- Carries a rating label and two cable clips under the door header of a switchgear bay, where the crew reads the label with the door open.
- Datum: underside of the header's flange, the door frame's front face, and the label's centre line.
- Header flange: level, 3.04 mm thick, reaching from the frame face to 30 mm behind it.
- Label: 134 × 48 mm, facing forward, its middle 78 mm below the flange.
- Clips: 28 mm square adhesive bases on the rear, 80 mm below the flange, 48 mm to one side of the centre line and 52 mm to the other. They guide thin sensor leads that loop across to the door.
- With the door shut, a fault indicator on it reaches 10 mm behind the frame face, right in front of the label.
- The door jamb's edge is 79 mm to one side of the centre line.
- Load: only the label and the leads.
- −40 to +40 °C, condensation. 3,000 a year.

The indicator on the shut door decides where the label can hang. It comes 10 mm behind the frame face, so I set the bracket's front 20 mm behind, which leaves 10 mm between them.

The bracket is an angle with one bend, laser cut from 1.9 mm mild steel; label and leads weigh next to nothing. Its hanging leg is 140 mm wide and 105 mm deep, 3 mm more than the label needs at each side and below. The clips' bases fit on the back of the same area, and the jamb stays 9 mm away.

The foot is 22 mm deep and points to the rear. It laps the header's flange by 10 mm and runs 12 mm past its edge, so there is a ledge for a fillet weld along that edge. Mild steel welds readily to the header, and paint protects it from condensation.

CAD program (CadQuery, mm):

```python
"""Tag bracket. y = 0 is its front, 20 mm behind the door frame's face, and +y points to the rear; z = 0 is the underside of the header's flange."""

import cadquery as cq

T14 = 1.9
TAG_BRACKET_W = 140
TAG_BRACKET_DROP = 105
TAG_BRACKET_FOOT = 22

bracket = (
    cq.Workplane("YZ")
    .polyline([
        (TAG_BRACKET_FOOT, 0),
        (0, 0),
        (0, -TAG_BRACKET_DROP),
        (T14, -TAG_BRACKET_DROP),
        (T14, -T14),
        (TAG_BRACKET_FOOT, -T14),
    ])
    .close()
    .extrude(TAG_BRACKET_W / 2, both=True)
)

# The bend: inside radius T14, outside radius one thickness more
bracket = bracket.edges(cq.selectors.NearestToPointSelector((0, T14, -T14))).fillet(T14)
bracket = bracket.edges(cq.selectors.NearestToPointSelector((0, 0, 0))).fillet(2 * T14)

result = bracket
```
